Under each rear arm of our quadcopter a green light tells the pilot where the tail is. Design the lens for it.

It sits in a tray in the arm's lower cover. Take the middle of the tray's floor as origin, z up. The tray is 17 x 5.7. Its floor is 1.0 thick and has a window 12.2 x 3.2 with rounded corners, running lengthwise, through which the light shines down.

Above lies a board 14 x 5.2 x 0.8 with its underside at z 2.1 and a green LED at its middle, facing down. Allow 1 mm below the board for the LED and its resistor. Ribs in the arm stop the board from rising beyond z 2.95, and nothing else locates it lengthwise. The light should spread to the sides as well as straight down. Dust and grass will touch the outside. Two per aircraft, 200,000 a year.

I mould this in green polycarbonate, since it is tough and stands knocks from stones far better than acrylic. It scratches more easily, though, so grass and grit will dull the outer face in time; a signal light can bear that.

A 16.8 x 5.5 flange lies on the tray's floor, and a 12 x 3 face goes down through the window and ends flush with the cover's outside. The flange is larger than the window, so the lens can't drop out, and the board above keeps it from lifting. It needs no glue.

The lens also has to place the board. Its ends rise to z 2.9 and stand 14.2 apart, which holds the 14 mm board lengthwise with 0.1 at each end. Just inside them, ledges at z 2.1 carry the board. Between the ledges I sink the top to z 1.05, which leaves the room the LED and resistor need.

Under the LED a hollow of 2 mm radius goes down to z 0.35. It works as a diverging surface and spreads the light sideways, with 1.35 of plastic left below it. The mould parts at the flange.

CAD program (build123d, mm):

```python
"""Rear lens."""

from build123d import *

WALL = 1.0
DRAFT = 1.0
KEEL_DROP = 1.2
LAMP_L = 14
LAMP_W = 5.2
LAMP_T = 0.8
LAMP_Z = 1.9
LENS_R = 2


def brick(x0, x1, y0, y1, z0, z1):
    return Solid.make_box(abs(x1 - x0), abs(y1 - y0), abs(z1 - z0), Plane((min(x0, x1), min(y0, y1), min(z0, z1))))


seat = LAMP_Z - WALL + KEEL_DROP
with BuildPart() as lens:
    with BuildSketch():
        Rectangle(LAMP_L + 2.8, LAMP_W + 0.3)
    extrude(amount=seat + LAMP_T)
    with BuildSketch():
        RectangleRounded(LAMP_L - 2, 3, 1)
    extrude(amount=-WALL, taper=DRAFT)
    add([brick(-LAMP_L / 2 - 0.1, LAMP_L / 2 + 0.1, -4, 4, seat, 4), brick(-LAMP_L / 2 + 1, LAMP_L / 2 - 1, -4, 4, 1.05, 4)], mode=Mode.SUBTRACT)
    with Locations((0, 0, 0.35 + LENS_R)):  # a hollow face spreads the LED's light
        Sphere(LENS_R, mode=Mode.SUBTRACT)

result = lens.part
```
